Liquid tank of a spraying drone; it also carries the battery and pump. Datum: ground level below the drone's centre; z up, nose toward −y; mm.

- Holds 10 L of crop chemicals with some air above, and must damp sloshing.
- Hangs under four clamps whose soles lie at z = 232, by upright M6 bolts at x = ±152, y = ±63. Load 175 N in all.
- Battery plate on top, at z = 288: M4 screws at x = ±50, y = −98 and 134. Two 20 wide straps pass beneath it at y = −60 and 76.
- The plate is 164 wide and lies between four towers. On these, at z = 302: spare M4 inserts at x = ±101.5, y = ±80.
- Below, at z = 140: M4 screws for the pump at x = ±32, y = 58 and 104; for the flow meter at x = 0, y = −58 and −12.
- Filler neck: a separate piece with a 99.8 spigot, centred at (0, −219, 281.5), leaning forward by 12°.
- Outlet: a screw cap at (0, −95), facing down, on a 42 neck that measures 44.4 over its thread, pitch 4. The cap seals on the neck's end at z = 118.
- 3,000 a year.

A closed, chemical-proof shell of this size is blown in HDPE. The wall is 2 mm, and outside edges are rounded so that the parison does not thin there. Capacity is an estimated 11 L to the brim.

Each clamp takes 175 / 4 = 44 N at rest. A single wall would flex, so notches from below pinch both walls into solid ears, 4 mm thick. Their 8.2 mm holes take steel sleeves, because plastic under a tight bolt creeps.

A hollow fin from the top meets two from the belly and welds to them. Together they make a bulkhead across the tank, with gaps for liquid to level out; they also tie top to bottom under the battery.

Blind pockets take heat-set M4 inserts, so the M4 screws do not pierce the wall. Two grooves, 3 mm deep, let the straps pass. The outlet neck and its thread are blown in one with the tank; as the mould opens up and down, two slides from the sides must form the thread, or it would lock the tank in. The filler's flat is routed open to 100 mm.

The part in build123d (millimetres):

```python
"""Tank."""

from functools import cache
from math import cos, radians, sin, tan
from build123d import *

ARM_Z = 467
DIE_DRAFT = 2.5
TUBE_PLAY = 0.2
THREAD_TIP = 1.5
THREAD_FLANK = 30
LEG_Y = 63
TANK_WALL = 2
TANK_ROUND = 8
LEDGE_Z, BELT_Z, SEAT_Z, SUMP_Z = 232, 208, 288, 140
LEDGE, SEAT, SUMP = LEDGE_Z - TANK_ROUND, SEAT_Z - TANK_ROUND, SUMP_Z + TANK_ROUND
BELLY = [(157, -104, LEDGE), (157, 96, LEDGE), (96, 161, LEDGE), (64, -222, LEDGE),
         (158, -105, BELT_Z), (158, 97, BELT_Z), (97, 162, BELT_Z), (65, -223, BELT_Z), (52, -122, SUMP), (52, 118, SUMP)]
BACK = [(116, -125, 216), (120, 112, 216), (88, 157, 216), (98, -125, SEAT), (102, 112, SEAT), (78, 146, SEAT)]
SHOULDER = [(134, -116, 216), (62, -216, 216), (104, -124, 293), (54, -172, 278), (70, -107, 216)]
FRONT_TOWER = [(135, -112, 217), (135, -36, 217), (77, -26, 217), (77, -128, 217),
               (110, -112, 294), (110, -52, 294), (93, -49, 294), (93, -128, 294)]
REAR_TOWER = [(135, 36, 217), (135, 104, 217), (88, 150, 217), (77, 146, 217), (77, 26, 217),
              (110, 52, 294), (110, 110, 294), (93, 132, 294), (93, 49, 294)]
SNOUT_DECK = [(57, 88), (57, -26), (44, -48), (22, -59)]  # in the plane of the filler neck
SNOUT_CHIN = [(58, -244, 248), (45, -266, 248), (22, -277, 248), (61, -220, 222), (50, -130, 160)]
NECK_AT = (0, -219, 281.5)
NECK_TILT = 12
OUTLET_Y, OUTLET_D, OUTLET_H, OUTLET_HOLE_D = -95, 42, 22, 25
OUTLET_PITCH = 4
OUTLET_BEAD = 1.2
OUTLET_BEAD_Z = 6
OUTLET_TURNS = 2
FILLER_HOLE_D = 100
TANK_BOLT_X = 152
EAR_SLEEVE_D = 8
TANK_INSERT_D = 8
TANK_POCKET_L = 10
TOWER_INSERTS = [(x, y) for x in (-101.5, 101.5) for y in (-80, 80)]
BAFFLE_FROM, BAFFLE_KISS, BAFFLE_TO, BAFFLE_WEB, BAFFLE_DRAIN_D = 30, 54, 112, 22, 6
BAFFLE_DRAFTS, BAFFLE_ROUND = (18, 10), 5  # above and below
CORNER_SCOOP = [(124.5, 134, 243), (110, 149, 243), (120, 127, 284), (107, 142, 284), (150, 150, 243), (150, 150, 320), (120, 170, 320)]
SCALLOP_BACK, SCALLOP_FLARE = 13.5, 30
GATHER = 1.1  # the melt gathers round pins and scallops
TRAY_SCREWS = [(x, y) for x in (-50, 50) for y in (-98, 134)]
STRAP_Y = (-60, 76)
STRAP_W = 20
STRAP_X = 73
STRAP_WAY = 3
PUMP_SCREWS = [(x, y) for x in (-32, 32) for y in (58, 104)]
METER_Y = -35
METER_SCREWS = [(0, METER_Y - 23), (0, METER_Y + 23)]
CUT = Mode.SUBTRACT
X, Y, Z = Vector(1, 0, 0), Vector(0, 1, 0), Vector(0, 0, 1)


def slope(angle):
    return tan(radians(angle))


def level(z):
    return Plane.XY.offset(z)


def outline(points, radius=0):
    """A polygon sketch, with its corners rounded if a radius is given."""
    with BuildSketch() as sketch:
        Polygon(*points, align=None)
        if radius:
            fillet(sketch.vertices(), radius)
    return sketch.sketch


def turned(profile, on=Plane.XY, mode=Mode.ADD):
    """Revolves a profile of (radius, height) about the plane's normal."""
    revolve(Plane(on.origin, on.x_dir, -on.y_dir) * outline(profile), Axis(on.origin, on.z_dir), mode=mode)


def boss(at, way, d, length, taper=0, mode=Mode.ADD):
    """A round boss from a point along a direction, narrowing by the taper."""
    turned([(0, 0), (d / 2, 0), (d / 2 - length * slope(taper), length), (0, length)], Plane(at, z_dir=way), mode)


def bore(at, way, d, length, taper=0):
    boss(at, way, d, length, taper, CUT)


def holes(points, z, d, depth):
    """Upright holes from the height z; a negative depth goes down."""
    with BuildSketch(level(z)) as sketch:
        with Locations(*points):
            Circle(d / 2)
    extrude(sketch.sketch, depth, mode=CUT)


def helical(foot, tip, pitch, start, turns, on=Plane.XY, mode=Mode.ADD):
    """A right-handed ridge or groove of trapezoidal section, from the radius of its foot to that of its tip."""
    half = THREAD_TIP / 2 + abs(tip - foot) * slope(THREAD_FLANK)
    section = Plane.XZ * outline([(foot, -half), (tip, -THREAD_TIP / 2), (tip, THREAD_TIP / 2), (foot, half)])
    turn = sweep(section, Edge.make_helix(pitch, pitch, foot), is_frenet=True, mode=Mode.PRIVATE)
    for k in range(turns):
        add(on.offset(start + k * pitch) * turn, mode=mode)


TANK_BOLTS = [(i * TANK_BOLT_X, j * LEG_Y) for i in (1, -1) for j in (-1, 1)]
BAFFLE_DRAINS = [(side * (BAFFLE_FROM + BAFFLE_KISS) / 2, 0) for side in (1, -1)]
TOWER_Z = FRONT_TOWER[-1][2] + TANK_ROUND
NECK = Plane(NECK_AT, X, (0, -sin(radians(NECK_TILT)), cos(radians(NECK_TILT))))


def rounded_block(corners, radius):
    with BuildPart() as block:
        ConvexPolyhedron(corners)
        offset(amount=radius, kind=Kind.ARC)
    return block.part


def scallop_plan(grow):
    """A flared notch round a tank bolt, open toward x."""
    back, mouth = -SCALLOP_BACK - grow, 40
    half = -back * slope(45 - SCALLOP_FLARE / 2)
    wide = half + (mouth - back) * slope(SCALLOP_FLARE)
    with BuildSketch() as plan:
        add(outline([(back, -half), (mouth, -wide), (mouth, wide), (back, half)]))
        fillet(plan.vertices().group_by(Axis.X)[0], -back - 2)
    return plan.sketch


def scallops(inset=0):
    """From below, they pinch both walls into a solid ear under each clamp."""
    with BuildPart() as notches:
        for x, y in TANK_BOLTS:
            extrude(Plane((x, y, SUMP_Z), X * x, Z) * scallop_plan(GATHER * inset), LEDGE_Z - SUMP_Z - 2 * TANK_WALL + 2 * inset, taper=DIE_DRAFT)
    return notches.part


def strap_ways(inset=0):
    """Two shallow grooves in which the straps pass under the battery plate."""
    with BuildPart() as grooves:
        with BuildSketch(level(SEAT_Z - STRAP_WAY - inset)):
            with Locations(*[(0, y) for y in STRAP_Y]):
                RectangleRounded(2 * STRAP_X + 4 + GATHER * inset, STRAP_W + 6 + GATHER * inset, 3 + inset / 2)
        extrude(amount=STRAP_WAY + inset + 0.5, taper=-40)
    return grooves.part


def baffles(inset=0):
    """A hollow fin from under the battery plate, and two from the belly, weld together at the belt.
    They make a bulkhead across the tank against sloshing, with a gap at the sump through which it drains."""
    upper, lower = (Z, SEAT_Z - BELT_Z, BAFFLE_DRAFTS[0]), (-Z, BELT_Z - SUMP_Z, BAFFLE_DRAFTS[1])
    with BuildPart() as fins:
        for start, end, (way, depth, draft) in ((-BAFFLE_KISS, BAFFLE_KISS, upper), (BAFFLE_FROM, BAFFLE_TO, lower), (-BAFFLE_TO, -BAFFLE_FROM, lower)):
            half, tip = BAFFLE_WEB / 2 + inset * slope(45 - draft / 2), TANK_WALL - GATHER * inset
            with BuildSketch(mode=Mode.PRIVATE) as flank:
                Polygon((0, tip), (half, tip), (half + (depth + 2 - tip) * slope(draft), depth + 2), (0, depth + 2), align=None)
                fillet(flank.vertices().sort_by_distance((half, tip))[0], BAFFLE_ROUND - 1 + inset)
            for x, side in ((start + BAFFLE_WEB / 2, -1), (end - BAFFLE_WEB / 2, 1)):
                section = Plane((x, 0, BELT_Z), way.cross(X * -side), X * -side) * flank.sketch
                revolve(section, Axis((x, 0, 0), way), 180)
                extrude(section, end - start - BAFFLE_WEB, X * -side)
        if inset:
            with BuildSketch(level(BELT_Z)):
                with GridLocations(BAFFLE_FROM + BAFFLE_KISS - 1.5, 0, 2, 1):
                    SlotOverall(BAFFLE_KISS - BAFFLE_FROM + 2, BAFFLE_WEB - 0.5)
            extrude(amount=inset, both=True)  # the bead that the weld squeezes out
    return fins.part


def insert_pocket(inset, blunt):
    """The room for an insert and the melt that it drives ahead, or the blunt dome of wall that closes over it."""
    with BuildPart() as pocket:
        Cylinder(TANK_INSERT_D / 2 + GATHER * inset, 2 * (TANK_POCKET_L + GATHER * inset))
        if inset:
            fillet(pocket.edges().filter_by(GeomType.CIRCLE), blunt)
            foot = TANK_INSERT_D / 2 + 2 * inset + 1.2
            turned([(0, -foot), (foot, 0), (0, foot)])
    return pocket.part


@cache
def tank_body(inset=0):
    """The tank as a solid, or the room that lies inset under its skin."""
    radius, gathered = TANK_ROUND - inset, GATHER * inset
    snout = [tuple(NECK.from_local_coords((x, y, -TANK_ROUND))) for x, y in SNOUT_DECK] + SNOUT_CHIN
    outlet, r, edge = Plane((0, OUTLET_Y, SUMP_Z - OUTLET_H), X, Z), OUTLET_D / 2 - gathered, 1
    with BuildPart() as neck:
        turned([(0, inset), (r - edge, inset), (r, inset + edge), (r, OUTLET_H + 0.3 * inset), (r + 0.7 * inset + 1, OUTLET_H + inset + 1), (0, OUTLET_H + inset + 1)],
               Plane(outlet.origin, Y, Z))
        if not inset:
            helical(r - 0.3, r + OUTLET_BEAD, OUTLET_PITCH, OUTLET_BEAD_Z, OUTLET_TURNS, outlet)
    with BuildPart() as body:
        for corners in (BELLY, BACK, SHOULDER, snout):
            add(rounded_block(corners + [(-x, y, z) for x, y, z in corners], radius))
        for corners, rounding, mode in ((FRONT_TOWER, radius, Mode.ADD), (REAR_TOWER, radius, Mode.ADD), (CORNER_SCOOP, TANK_ROUND + inset, CUT)):
            for side in (1, -1):
                add(rounded_block([(side * x, y, z) for x, y, z in corners], rounding), mode=mode)
        add(neck.part)
        add(strap_ways(inset), mode=CUT)
        add(scallops(inset), mode=CUT)
        skin, fins = body.part.shell(), baffles(inset)
        add(fins, mode=CUT)
        mouths = body.edges(Select.LAST).filter_by(lambda edge: max(skin.distance_to(edge @ 0.5), Compound(fins.shells()).distance_to(edge @ 0.5)) < 0.01)
        fillet(mouths.filter_by_position(Axis.Z, 0, BELT_Z), TANK_WALL)
        fillet(mouths.filter_by_position(Axis.Z, BELT_Z, ARM_Z), BAFFLE_ROUND - inset)
        for points, z, blunt in ((TRAY_SCREWS, SEAT_Z, 2.5), (TOWER_INSERTS, TOWER_Z, 3.1), (PUMP_SCREWS + METER_SCREWS, SUMP_Z, 3.6)):
            pocket = insert_pocket(inset, blunt)
            with Locations(*[(x, y, z) for x, y in points]):
                add(pocket, mode=CUT)
    return body.part


with BuildPart() as tank:
    add(tank_body())
    add(tank_body(TANK_WALL), mode=CUT)
    bore(NECK.offset(1).origin, -NECK.z_dir, FILLER_HOLE_D, TANK_WALL + 2)
    holes(TANK_BOLTS, LEDGE_Z, EAR_SLEEVE_D + TUBE_PLAY, -2 * TANK_WALL)
    holes(BAFFLE_DRAINS, BELT_Z + TANK_WALL, BAFFLE_DRAIN_D, -2 * TANK_WALL)
    holes([(0, OUTLET_Y)], SUMP_Z - OUTLET_H, OUTLET_HOLE_D, TANK_WALL)

result = tank.part
```
